- Carries two lower moulds and swaps them under a 600 kN press by half turns. 20 a year.
- Datum: the turning axis, with both moulds on the Y axis at +-340 mm.
- Below: a gear wheel with a 195.9 mm spigot, 5 mm high, over a bearing ring with six M10 threads on a 226 mm circle.
- Centre: a 172 mm water union passes through. Its flange is screwed on top by two M6 at Y +-105.
- Each mould: four M12 on 480 x 200 mm, two 16 mm dowels at X +-240, and a 30 mm ejector stud through its middle.
- Locking bushes, 35 x 36 mm, at Y +-530.
- Two hold-down claws under the rim at Y +-566, each with two M10, 36 mm apart.
- Fixed blocks stand 604.5 mm from the axis.
- A 320 mm square anvil takes the clamp force, 0.1 mm below the rear mould's place. The table must bend down to it without overloading the ring.

The table has to be stiff enough to carry the moulds, yet give by 0.1 mm when the press closes. The force needed to close that gap grows with the cube of the thickness, and the bearing ring feels it: a 60 mm plate would load the ring 3.4 times as much as a 40 mm one. I take 40 mm, which still holds the 36 mm bushes and gives the M12 screws full threads. On the anvil the clamp force is only 600,000 / 320² = 5.9 MPa, so S235 will do.

The disc is 1,200 mm across: it covers the claws and passes the fixed blocks by 4.5 mm. It is cut from plate, then drilled and milled. The underside is ground and left unpainted, because the running gap is measured from it.

A 196 mm seat, 6 mm deep, centres the table on the wheel. The 180 mm hole clears the union, and 40 mm holes clear the ejector studs. Four 9 mm holes hold the plate on the machine.

The model, in CadQuery:

```python
"""Table."""

import math
import cadquery as cq


def circle_of(pcd, count, start=0):
    """Places on a bolt circle."""
    turns = [math.radians(start + 360 * k / count) for k in range(count)]
    return [(pcd / 2 * math.cos(a), pcd / 2 * math.sin(a)) for a in turns]


def corners_of(length, width, u=0, v=0):
    """Places at the corners of a rectangle about (u, v), anticlockwise."""
    return [(u + a * length / 2, v + b * width / 2) for a, b in ((-1, -1), (1, -1), (1, 1), (-1, 1))]


def shifted(spots, u, v):
    return [(a + u, b + v) for a, b in spots]


PITCH = {6: 1, 10: 1.5}  # ISO 261
TAP_DRILL = {6: 5, 10: 8.5}
CLEAR = {8: 9, 10: 11}  # ISO 273
HEAD = {10: 16}  # ISO 4762
LEAD_IN = 0.5
EDGE_BREAK = 0.3  # on cut edges that a hand meets
TABLE_D, TABLE_HOLE, TABLE_UNDER, TABLE_TOP, MOULD_OUT = 1200, 180, 1120, 1160, 340
SLEW_OUTER_SCREWS = circle_of(226, 6)
TABLE_PILOT, TABLE_SCREWS_SUNK, TABLE_HOLDS = (196, 5), 21, corners_of(160, 880)  # the wheel's spigot centres the table; fixture holes
INDEX_OUT = 530
INDEX_BUSH = (25, 35, 36)
UNION_SCREWS = [(0, -105), (0, 105)]
CLAW_ANGLES = (-90, 90)
CLAW_R = 566
MOULD_CLAMPS = corners_of(480, 200)
TABLE_DOWELS = [(-240, 0), (240, 0)]


def tap(body, spots, size, depth):
    """Blind threads; the tap drill runs three pitches further."""
    r, end = TAP_DRILL[size] / 2, depth + 3 * PITCH[size]
    tool = (
        cq.Workplane("XZ")
        .polyline([(0, -end - 0.6 * r), (r, -end), (r, -depth), (size / 2, -depth), (size / 2, 0), (0, 0)])
        .close()
        .revolve(360, (0, 0), (0, 1))
        .val()
    )
    return body.pushPoints(spots).cutEach(lambda loc: tool.moved(loc), True)


def seat(body, spots, d):
    """A locating bore with its lead-in."""
    return body.pushPoints(spots).cskHole(d, d + 2 * LEAD_IN, 90)


def rim_spots(angle, r):
    a = math.radians(angle)
    return [(r * math.cos(a) - v * math.sin(a), r * math.sin(a) + v * math.cos(a)) for v in (-18, 18)]


thickness = TABLE_TOP - TABLE_UNDER
table = (
    cq.Workplane("XY")
    .circle(TABLE_D / 2)
    .extrude(thickness)
    .edges("%CIRCLE")
    .chamfer(EDGE_BREAK)
    .faces("<Z")
    .workplane(origin=(0, 0, 0))
    .hole(TABLE_PILOT[0], TABLE_PILOT[1] + 1)
    .faces("<Z")
    .edges(cq.selectors.RadiusNthSelector(0))
    .chamfer(LEAD_IN)
)
table = tap(
    table.faces("<Z").workplane(origin=(0, 0, 0)),
    [spot for angle in CLAW_ANGLES for spot in rim_spots(angle, CLAW_R)],
    10,
    31,
)

table = (
    table.faces(">Z")
    .workplane(origin=(0, 0, thickness))
    .hole(TABLE_HOLE)
    .pushPoints(SLEW_OUTER_SCREWS)
    .cboreHole(CLEAR[10], HEAD[10] + 2, TABLE_SCREWS_SUNK)
    .pushPoints(TABLE_HOLDS)
    .hole(CLEAR[8])
)
for y in (-MOULD_OUT, MOULD_OUT):
    table = table.pushPoints([(0, y)]).hole(40)
    table = table.pushPoints(shifted(MOULD_CLAMPS, 0, y)).hole(12)
    table = seat(table, shifted(TABLE_DOWELS, 0, y), 16)
table = seat(table, [(0, -INDEX_OUT), (0, INDEX_OUT)], INDEX_BUSH[1])
table = tap(table, UNION_SCREWS, 6, 14)

result = table
```
